Please design the moving plate of a spring-applied brake. Six springs at radius 28 mm push it with 126 N onto a friction ring of 41 to 49.5 mm diameter; a magnet lifts it off again across 0.24 mm when new and 0.45 mm when worn.

The magnet's face is 65 mm across, with its coil between diameters 31 and 49. At 0.45 mm the flux is 0.34 mWb. Three fixed round posts, 5.5 mm in diameter, stand at radius 28 (90°, 210°, 330°). They must stop the plate from turning and let it slide. Two leads, 1.1 mm each and side by side, pass at radius 29, 15°. The shaft in the middle is 15.4 mm, and the housing bore is 67 mm.

The friction ring puts up to 1 N m on this plate. The plate's thickness enters the air gap directly, so it must be repeatable to 0.005 mm. Build rate: 6000 a year.

The plate closes the magnet's circuit, so its thickness follows from flux. All of it crosses the circle where the inner pole ends, at radius 15.5. With 3.3 mm of steel that section is 321 mm², and 0.34 mWb gives 1.1 T, below saturation for DC01.

The outline is a 65 mm disc with a 17 mm bore. Three notches, 5.8 wide, run in from the rim around the posts with 0.15 a side, so the posts both guide the plate and hold its torque: 1 N m at radius 28 is 12 N on each. The notches end at radius 25.1, outside the friction ring. A fourth, 5 wide, clears the leads. The notch mouths are rounded at 1.8.

A flat part with open notches can be pierced and blanked in one stroke. The plate is then zinc plated, and both faces are ground last, because neither stamped strip nor a zinc coat of some 5 to 10 µm a face would hold 0.005 mm. This leaves zinc on the edges only; the faces are bare steel and must be kept dry until the brake is built in.

The part in CadQuery (millimetres):

```python
"""Brake armature."""

import math
import cadquery as cq

BRAKE_D = 65
BRAKE_BORE = 17
BRAKE_R = 28
SPACER_ANGLE = 90
WIRE_ANGLE = 15
WIRE_R = 29
ARMATURE_NOTCH_W = 5
ARMATURE_T = 3.3
GUIDE_W = 5.8


def notched_disc(notches):
    """The armature's disc; each notch is (angle, radius to the centre of its round inner end, width)."""
    disc = cq.Workplane("XY").circle(BRAKE_D / 2).extrude(ARMATURE_T)
    for angle, r, width in notches:
        mid = r + BRAKE_R / 2
        a = math.radians(angle)
        notch = (
            cq.Workplane("XY")
            .moveTo(mid * math.cos(a), mid * math.sin(a))
            .slot2D(BRAKE_R + width, width, angle)
            .extrude(ARMATURE_T)
        )
        disc = disc.cut(notch)
    return (
        disc.edges("|Z")
        .filter(lambda e: math.hypot(e.Center().x, e.Center().y) > BRAKE_D / 2 - 1e-3 and abs(e.Center().y) > 1e-3)
        .fillet(1.8)
    )


GUIDE_NOTCHES = [(SPACER_ANGLE + 120 * k, BRAKE_R, GUIDE_W) for k in range(3)]

armature = (
    notched_disc([(WIRE_ANGLE, WIRE_R, ARMATURE_NOTCH_W), *GUIDE_NOTCHES])
    .faces(">Z")
    .workplane(origin=(0, 0, ARMATURE_T))
    .hole(BRAKE_BORE)
)

result = armature
```
